A coil spring presses each drive wheel of a mobile robot to the floor. This part sits on the spring's upper end, passes its force to the adjusting screw, and acts as the hard face for a rubber bump stop inside the spring. There are two per robot, 100 a year.

Take the spring's upper end as zero, up positive.
- The spring is 36 mm outside and 28 inside, 85 long at rest. It shortens by 19 at full bump, when its lower end also moves 4 mm sideways.
- The rubber stop is 25 mm across. It must be met at -45.1, and arrives tilted by 4 degrees.
- An M10 set screw comes down on the axis and is turned during adjustment.
- A fixed plate is 8 mm above zero.

Spring and stop together push up with as much as 970 N. Expect floor dust.

Everything here is round and on one axis, so the part is turned from 6061 bar.

A rim 38 mm across and 4 thick covers the spring's end and leaves 4 mm under the plate for adjustment. Below it a 26 mm shoulder, 7 long, centres the 28 mm bore. The stem then narrows to 15, which leaves 6.5 mm free all round, because at full bump the spring leans: 4.2 x 45/66 = 2.9 mm at the stem's tip. At full shoulder diameter it would rub.

That sum takes the spring as straight. Its lower seat, tilted by 4 degrees, also bends it, to about 3.8 mm at the stem's tip when the rubber is first touched. The full 970 N squeezes a rubber of common hardness by about 4 mm more. The tilt is then 5 degrees, the spring is 61 long and its lower end has moved 5.4 mm: 5.4 x 45/61 = 4.0 mm, and the tilted lower seat bends the spring to about 5 mm. A 20 mm stem leaves only 4 mm, and the spring would rub on it.

With the cup screwed up to the plate, the rubber is met 4 mm higher. Under full load the tilt is then 5.8 degrees, the spring is again 61 long and its lower end has moved 6.5 mm: 6.5 x 45/61 = 4.8 mm, and about 6.2 mm with the bend. A 16 mm stem leaves 6 mm and would still touch; at 15 the spring clears by 0.3 mm. That covers about 1 mm of further squeeze, as a smaller end face sinks deeper into the rubber. The end face is 14 across, enough for the rubber's edge, which lands 6.9 mm off the axis at the middle setting.

The stem ends at -45.1 and meets the rubber there. Its edge is broken by only 0.5 mm, to keep the end face wide.

The set screw stands in a plain 10.2 mm socket, 12 deep. It turns on the socket's floor without turning the cup, and the socket's wall keeps the cup on the axis. The floor lies below the spring's seat, which steadies the cup under load.

The part in CadQuery (millimetres):

```python
"""Spring cup."""

import math
import cadquery as cq

PIVOT_X = -185
PIVOT_Z = 50
TOE_X = 90
SWING = 4
TOE_H = 20
TOE_Z = 90
SPRING_Z = TOE_Z + TOE_H / 2
SPRING_L = 85
SPRING_D = 36
SPRING_WIRE = 4
BUFFER_D = 25
BUFFER_H = 20
CUP_T = 4
CUP_SOCKET = (10.2, 12)
SIN, COS, LEVER = math.sin(math.radians(SWING)), math.cos(math.radians(SWING)), TOE_X - PIVOT_X
BUMP_Z = PIVOT_Z + (LEVER + BUFFER_D / 2) * SIN + (SPRING_Z + BUFFER_H - PIVOT_Z) * COS  # the buffer's edge at full bump


def spring_cup_profile():
    """z = 0 is the spring's seat; the spigot centres the spring and meets the buffer."""
    tip, stem, guide, rim = BUMP_Z - SPRING_Z - SPRING_L, 7.5, SPRING_D / 2 - SPRING_WIRE - 1, SPRING_D / 2 + 1  # the stem clears the spring that leans under full load
    return [(0, tip), (stem - 0.5, tip), (stem, tip + 0.5), (stem, -10), (guide, -7), (guide, 0), (rim, 0), (rim, CUP_T), (0, CUP_T)]


cup = (
    cq.Workplane("XZ")
    .polyline(spring_cup_profile())
    .close()
    .revolve(360, (0, 0, 0), (0, 1, 0))
    .faces(">Z")
    .workplane(origin=(0, 0, CUP_T))
    .hole(*CUP_SOCKET)
)

result = cup
```
